A robot's gripper closes two flat plastic fingers on switch handles and loose objects of up to 2.5 kg. Shut, their faces are 8 mm apart. The flat of each finger runs from 10 to 102 mm from its hinge and grips from 40 mm outward; it is at least 34 mm wide up to 96 mm, and tapers beyond. Each finger presses with 50 N, measured 70 mm from the hinge. What lines these faces must keep wet, painted or metal things from slipping, without scratching them. It works outdoors in sun and rain. Two a robot make 200 a year, and worn ones get replaced.

Friction has to carry the object. Two parallel faces pressed with 50 N hold 2.5 kg if the friction is at least 24.5 / 100 = 0.25. Rubber gives about twice that on dry paint, which on thin things leaves something for wet surfaces and for the arm's movement. EPDM stands up to sun and rain.

On thick things nothing is left. The fingers swing on their hinges, so they open toward their tips and push the object out. At 14° each, they hold something about 2 + 2 × 70 × sin 14° = 36 mm thick. If they point down, 2.5 kg then needs a friction of 0.245 / cos 14° + tan 14° = 0.50, all that dry rubber gives. No flat pad mends this: an object of 2.5 kg must be taken by a part no thicker than 15 mm, where 0.34 is enough, or the gripper needs fingers that stay parallel.

The pad is a plain rectangle of 56 × 28 mm, cut by laser from 3 mm sheet, so a worn one is cheap to replace. It covers the flat from 40 to 96 mm and stops short of the tapered tip, where an edge would overhang and peel. The corners are rounded by 4 mm for the same reason.

At 3 mm each, the pads leave 2 mm between them when the gripper is shut, so they do not press on each other. The pad is glued on with cyanoacrylate over a primer for polyolefins, as EPDM peels off most other glues; its 1,550 mm² share half the object's weight, 12 N, in shear. On the 36 mm thing the push outward adds to that, and each pad's glue carries 0.50 × 50 = 25 N, still only 0.016 N/mm².

CAD program (FreeCAD, mm):

```python
"""Finger pad, in its place on the shut gripper.

z runs out along the finger from the gripper's mounting face, with the hinge at z = 84.
y = 0 lies midway between the fingers; the pad is glued on at y = 4 and grips at y = 1.
"""

import FreeCAD as App
import Part
from FreeCAD import Vector

hinge_z = 84
finger_l = 102


def block(x0, x1, y0, y1, z0, z1, r):
    b = Part.makeBox(x1 - x0, y1 - y0, z1 - z0, Vector(x0, y0, z0))
    return b.makeFillet(r, [e for e in b.Edges if abs(e.Vertexes[0].Y - e.Vertexes[1].Y) > 0.01])


result = block(-14, 14, 1, 4, hinge_z + 40, hinge_z + finger_l - 6, 4)
Part.show(result)
```
